- Counterbalances one side of a standing desk converter by turning its two crossed arms apart.
- Datum: the hub axis, and the inner arm's drum floor (z = 0).
- Inner anchor: a post 7 mm wide on an arbor, with a 6 mm slot along each flank. Each slot has its full width from 13 mm off the hub axis outward. Post and five ribs reach a radius of 20.5 mm.
- Outer anchor: a slot 6 mm wide in the drum wall, reaching a radius of 46 mm. The drum's bore is 35.4 mm in radius at its mouth.
- Both anchors are open from z = 2.25 to 31 mm.
- Post and slot are 77 degrees apart with the desk raised and 165 degrees apart folded. Folding winds the spring.
- Torque wanted: about 3 N m raised, 24 N m folded.
- Grease is allowed; dry office.
- 10,000 a year.

The torque must grow by 21 N m over 88 degrees, or 0.24 N m a degree, inside a shallow drum. A flat spiral of spring steel strip fits that space.

The strip is 28 mm wide, close to the 28.75 mm that both anchors share, and 2.4 mm thick. About 3.2 turns use 560 mm of it. Free, that gives E b t³ / 12 L = 0.21 N m a degree; it stiffens as the inner turn settles on the arbor, so the first springs must be measured.

Free, the turns are 3.3 mm apart, which leaves 0.9 mm between them for grease; raised, about 0.8 mm is left. Wound solid on the arbor, 3.44 turns take 2π × 3.44 × 25.8 = 558 mm of strip, so less than that would bind before the desk is down. Folded, the strip makes 3.4 turns, the inner one rests on the arbor and the gaps close to about 0.1 mm or less, so the first springs must also be wound to the folded 165 degrees to see that they do not bind. Plain bending folded is 6 × 24,000 / (28 × 2.4²) = 893 MPa, so the strip is hardened and tempered.

Both ends are straight tangs that lie on their anchors' flanks. Their bends have centreline radii of 3.6 and 4.8 mm, formed while the strip is soft.

The model shows the spring free, formed to suit post and slot 63 degrees apart: 3 / 0.21 = 14 degrees short of the raised 77. Formed for 83 degrees, it would be slack with the desk raised and give only 0.21 × 82 = 17 N m folded. It is slid in slack, with the arms turned past the raised position to those 63 degrees, before they are joined to the base and the top. Folded, that gives 0.21 × 102 = 21 N m; the other 3 N m must come from the stiffening on the arbor, so the first springs must be measured at the folded 165 degrees too.

The model, in CadQuery:

```python
"""Hub spring, free: formed for post and slot 63 degrees apart.

z = 0 is the strip's edge, which lies 2.5 mm above the drum floor.
"""

from math import asin, cos, degrees, radians, sin
import cadquery as cq

OUTER_HALF = 265  # from the hub to each end pivot of the outer arm
RISE = 193  # hub above the base pivots, as drawn
OUTER_ANGLE = degrees(asin(RISE / OUTER_HALF))  # slope of the post
FREE_APART = 63  # degrees between post and slot with the spring slack; 77 with the desk raised
HOOK_SLOT_W = 6
POST_W = 7
STRIP_T = 2.4
STRIP_W = 28
COIL_R, COIL_PITCH, COIL_TURNS, INNER_BEND_R, OUTER_BEND_R = 23.3, 3.3, 3, 3.6, 4.8
INNER_TANG_R = 13.8  # both tips draw in toward the hub as the spring winds
OUTER_TANG_R = 43.5


def spring_path():
    """The strip from the arbor outward, inner tang along +X: start, inner tang, arcs (radius, turn), outer tang."""
    last_r = COIL_R + COIL_TURNS * COIL_PITCH
    inner_side, outer_side = (POST_W + STRIP_T) / 2, (HOOK_SLOT_W - STRIP_T) / 2
    inner_lead = asin((INNER_BEND_R - inner_side) / (COIL_R - INNER_BEND_R))
    outer_lead = asin((OUTER_BEND_R + outer_side) / (last_r + OUTER_BEND_R))
    rest = 180 + FREE_APART - degrees(inner_lead + outer_lead)
    halves = [(COIL_R + k * COIL_PITCH / 2, -180) for k in range(1, 2 * COIL_TURNS)]
    arcs = [(INNER_BEND_R, -90 - degrees(inner_lead)), (COIL_R, -rest / 2), *halves,
            (last_r, -rest / 2), (OUTER_BEND_R, 90 - degrees(outer_lead))]
    start = (INNER_TANG_R, inner_side)
    inner_tang = (COIL_R - INNER_BEND_R) * cos(inner_lead) - INNER_TANG_R
    outer_tang = OUTER_TANG_R - (last_r + OUTER_BEND_R) * cos(outer_lead)
    return start, inner_tang, arcs, outer_tang


def centreline():
    """Points (x, y, heading) on the strip: both ends of the inner tang, middle and end of each arc, outer tip."""
    (x, y), inner_tang, arcs, outer_tang = spring_path()
    heading = 0.0
    points = [(x, y, heading)]
    x += inner_tang
    points.append((x, y, heading))
    for radius, turn in arcs:
        r = radius if turn > 0 else -radius
        cx, cy = x - r * sin(heading), y + r * cos(heading)
        for a in (heading + radians(turn) / 2, heading + radians(turn)):
            points.append((cx + r * sin(a), cy - r * cos(a), a))
        x, y, heading = points[-1]
    points.append((x + outer_tang * cos(heading), y + outer_tang * sin(heading), heading))
    return points


def draw_side(sketch, side):
    """One face of the strip, from the current point: tang, arcs, tang."""
    sketch = sketch.lineTo(*side[1])
    for middle, end in zip(side[2:-1:2], side[3:-1:2]):
        sketch = sketch.threePointArc(middle, end)
    return sketch.lineTo(*side[-1])


path = centreline()
left, right = (
    [(x - d * sin(a), y + d * cos(a)) for x, y, a in path] for d in (STRIP_T / 2, -STRIP_T / 2)
)
right.reverse()

outline = draw_side(cq.Workplane("XY").moveTo(*left[0]), left)
outline = draw_side(outline.lineTo(*right[0]), right).close()
spring = outline.extrude(STRIP_W).rotate((0, 0, 0), (0, 0, 1), -OUTER_ANGLE)

result = spring
```
